A snake robot's round module, 56 mm across, needs a cover for each flank, 140 a year. Take the front joint as origin, its axis as z and x rearward. The cover lies on 2 mm lugs at y = 19, over M2.5 holes 5 mm deep in a servo's face at y = 17, x 38, z ±11. Neighbouring covers leave z ±17.7 free. The module ahead swings ±90° about z: its ball nose has a 29 mm radius, and at the ends of travel it lies along y as a 56 mm cylinder with six 3 mm slots at 5 mm pitch, centred on z = 0. The flank must bridge that gap without catching a tread's edge. The module behind turns about a line parallel to y at x 70; its covers, rounded at 14 mm about that line, lie beyond y 17.2, and at 90° it is a 56 mm cylinder along z. Cables cross the module at x 32, then run rearward along z = 0 underneath. In six modules of each robot, a power socket and a cable tie also lie under one of the covers, at x 37 to 52, within z ±6.6 and up to y 21.2.

Bridging the gap at every angle calls for teeth that enter the slots ahead. Six teeth, 2 mm wide, leave 0.5 mm a side. They reach forward to x 18.2, while the flank behind them stays outside a 28.6 mm radius, 0.6 mm clear of the turned module. Tips narrow by 0.4 mm a side to find their slots, and slope at 30° so that a tread's edge rides up.

So little side room makes position matter. The two screw holes are drilled to 2.6 mm in a jig that locates on the teeth, and the M2.5 screws then set the comb to the servo.

I print it in ABS with the inner face on the bed: the beads run along the teeth, and bending doesn't pull layers apart. Inside, a channel crosses ahead of the screw pads and continues between them, 14.6 mm wide, for the cables and the socket. The rear end is cut back to clear the next module.

The model, in CadQuery:

```python
"""Comb shell. The flank with its six teeth and the cable guide. Two of a link's four shells are combs. Its two screws are a close fit, and set the teeth to the servo."""

import math
import cadquery as cq

PITCH = 70
BODY_R = 28
WALL = 1.8
RUN = 0.6  # gap between the shells of two links
SEAM = 0.2  # between the shells of one link
NOSE_R = 29
CHEEK_R = 14
TEETH = 6
TOOTH = 2  # and the ribs between the slots
SLOT = 3
TOOTH_TIP_X = 18.2
TOOTH_TIP_R, TOOTH_RAMP = 24.2, 30  # the tips slope down to the ball nose, so that a tread's edge rides over them
COMB_LEAD_IN, TOOTH_TAPER_L = 0.4, 3  # off each side of a tooth's tip
COMB_PITCH = TOOTH + SLOT
TONGUE = 17.2  # half width of the slotted nose
FORK = TONGUE + (SLOT - TOOTH) / 2  # half width of the room for it
SWEEP_R = BODY_R + RUN
INNER_R = BODY_R - WALL
SERVO_D = 34
CORNER_HOLES_X = (-32, 8)
CORNER_HOLE_Y = 11
M25_CLOSE = 2.6
CAP_BORE_D = 5.2
FLANK_Y = SERVO_D / 2 + 2  # inner face of the comb shell, on the lugs
SHELL_SCREW_X, SHELL_SCREW_SEAT = PITCH + CORNER_HOLES_X[0], 21.5
GUIDE_Z, GUIDE_X, GUIDE_R = 7.3, 34.3, 3.5  # cable guide between the two screw pads
FAR = 120  # past the end of any piece


def fork_room():
    """All that the link ahead sweeps at joint A. It leaves the teeth."""
    ramp_l = (SWEEP_R - TOOTH_TIP_R) / math.tan(math.radians(TOOTH_RAMP))
    ramps = (
        cq.Workplane("XZ")
        .polyline([(TOOTH_TIP_X, TOOTH_TIP_R), (TOOTH_TIP_X + ramp_l, SWEEP_R), (TOOTH_TIP_X, SWEEP_R)])
        .close()
        .revolve(360, (0, 0, 0), (1, 0, 0))
        .intersect(cq.Workplane().box(2 * FAR, 2 * FAR, TEETH * COMB_PITCH - TOOTH))
    )
    flank = [
        (0, TOOTH / 2 - COMB_LEAD_IN),
        (TOOTH_TIP_X, TOOTH / 2 - COMB_LEAD_IN),
        (TOOTH_TIP_X + TOOTH_TAPER_L, TOOTH / 2),
        (FAR, TOOTH / 2),
    ]
    tooth = (
        cq.Workplane("XZ")
        .polyline([(x, -z) for x, z in flank] + flank[::-1])
        .close()
        .extrude(3 * BODY_R, both=True)
    )
    room = cq.Workplane("ZX").circle(SWEEP_R).extrude(2 * BODY_R, both=True)
    for i in range(TEETH):
        room = room.cut(tooth.translate((0, 0, (i - (TEETH - 1) / 2) * COMB_PITCH)))
    return room, cq.Workplane().sphere(NOSE_R + RUN), ramps


def guide_room(start):
    """The cable guide in the flanks: across the link ahead of the screw pads, then between them to joint B."""
    return (
        cq.Workplane("XZ")
        .polyline([
            (start - FAR, -FAR / 2), (start, -FAR / 2), (start, -GUIDE_Z), (start + FAR, -GUIDE_Z),
            (start + FAR, GUIDE_Z), (start, GUIDE_Z), (start, FAR / 2), (start - FAR, FAR / 2),
        ])
        .close()
        .extrude(BODY_R, both=True)
        .edges("|Y")
        .edges(cq.selectors.BoxSelector((start - 1, -1, -GUIDE_Z - 1), (start + 1, 1, GUIDE_Z + 1)))
        .fillet(GUIDE_R)
        .intersect(cq.Workplane("ZY").circle(INNER_R).extrude(-PITCH))
    )


guide = guide_room(GUIDE_X).cut(
    cq.Workplane("ZX").circle(SWEEP_R + WALL).extrude(FAR / 2, both=True)  # the root of the teeth stays
)

half_width = FORK - SEAM
edge_y = math.sqrt(BODY_R**2 - half_width**2)
shell = (
    cq.Workplane("YZ", origin=(TOOTH_TIP_X, 0, 0))
    .moveTo(FLANK_Y, -half_width)
    .lineTo(edge_y, -half_width)
    .threePointArc((BODY_R, 0), (edge_y, half_width))
    .lineTo(FLANK_Y, half_width)
    .close()
    .extrude(PITCH - CHEEK_R - RUN - TOOTH_TIP_X)
)
for room in fork_room():
    shell = shell.cut(room)
shell = shell.cut(cq.Workplane(origin=(PITCH, 0, 0)).circle(SWEEP_R).extrude(2 * BODY_R, both=True))
shell = shell.cut(guide)

# Seats of the screws that go through flank and lug into the servo's corner holes
screws = cq.Workplane("ZX", origin=(SHELL_SCREW_X, SHELL_SCREW_SEAT, 0)).pushPoints(
    [(-CORNER_HOLE_Y, 0), (CORNER_HOLE_Y, 0)]
)
shell = shell.cut(screws.circle(CAP_BORE_D / 2).extrude(BODY_R))
shell = shell.cut(screws.circle(M25_CLOSE / 2).extrude(-(SHELL_SCREW_SEAT - SERVO_D / 2)))

result = shell
```
